- Side member of the upper frame of a scissor-lift table, and the track for one scissor roller.
- Datum: x from the frame's middle, z from its underside. The end tubes are 60 mm high, with inner faces at x = ±515.
- The roller is 30 mm in diameter and 20 wide. Its 16 mm axle comes from the table's middle at z = 42 and travels from x = 481 (table down) to 66 (up). A 28 mm sleeve on the axle ends 7 mm before the roller.
- The roller goes in after welding. A person on the table's edge should not lift the frame off it.
- The end tube at x = 535 loads it with 736 N.
- For service, a 10 mm lock pin must stop the axle at x = 205 against about 670 N (70 kg / tan 46°). The pin also needs a parking place.
- Weld spatter, grinding dust.
- 1,000 a year.

A closed 30 x 60 x 3 tube serves as beam and track at once and keeps spatter off the roller. It is sawn to 1,030 mm and milled.

The axle runs in an 18 mm slot in the inner wall, with 1 mm of play above and below, so an edge load can hardly lift the frame. A 32 mm opening at x = 466 lets the roller in. Its centre lies 4 mm nearer the tube's middle than the slot; on the slot's line it would cut 1 mm into the track. The price is up to 12 mm of lift while the axle passes the opening, near the lowest position.

With the table up, the end tube's load acts 469 mm past the axle: 736 × 469 = 345 Nm, or about 54 MPa at the slotted section. S355 carries that easily.

The lock pin stands upright in 10.2 mm holes through both walls at x = 225, which stops the axle at 225 - 5 - 15 = 205. A second pair at x = -100 parks it beyond the roller's reach.

The part in CadQuery (millimetres):

```python
"""Prop rail, drawn upside down with the origin in the middle of the tube.

A half turn about x brings it to its place in the table: z = -12 here is 42 above the underside there.
"""

import cadquery as cq

RAIL = (30, 60, 3, 4.5)
TUBE_W, TUBE_H = RAIL[:2]
RAIL_L = 1030
PIN_OFF = 12  # hinges, pivots and axles lie this far off the middle of their tubes
SLOT_W, SLOT_X, KEYHOLE_D, KEYHOLE = 18, (20, 486), 32, (466, -8)  # when low, the axles rest past the keyhole
PROP_D, PROP_X, PARK_X = 10, 225, -100  # for service the prop pin is moved into the track and stops the top at 950


def make_tube(section, length):
    w, h, wall, r = section
    bore = cq.Workplane("XY").box(length, w - 2 * wall, h - 2 * wall).edges("|X").fillet(r - wall)
    return cq.Workplane("XY").box(length, w, h).edges("|X").fillet(r).cut(bore)


def make_rail(side):
    """The rail on the -y or +y side. The roller enters at the keyhole and its pin runs in the slot."""
    slot = (
        cq.Workplane("XZ")
        .center(sum(SLOT_X) / 2, -PIN_OFF)
        .slot2D(SLOT_X[1] - SLOT_X[0] + SLOT_W, SLOT_W)
        .extrude(side * TUBE_W)
    )
    keyhole = cq.Workplane("XZ").center(*KEYHOLE).circle(KEYHOLE_D / 2).extrude(side * TUBE_W)
    return make_tube(RAIL, RAIL_L).cut(slot.union(keyhole))


pin_holes = (
    cq.Workplane("XY")
    .pushPoints([(PROP_X, 0), (PARK_X, 0)])
    .circle((PROP_D + 0.2) / 2)
    .extrude(TUBE_H, both=True)
)

result = make_rail(-1).cut(pin_holes)
```
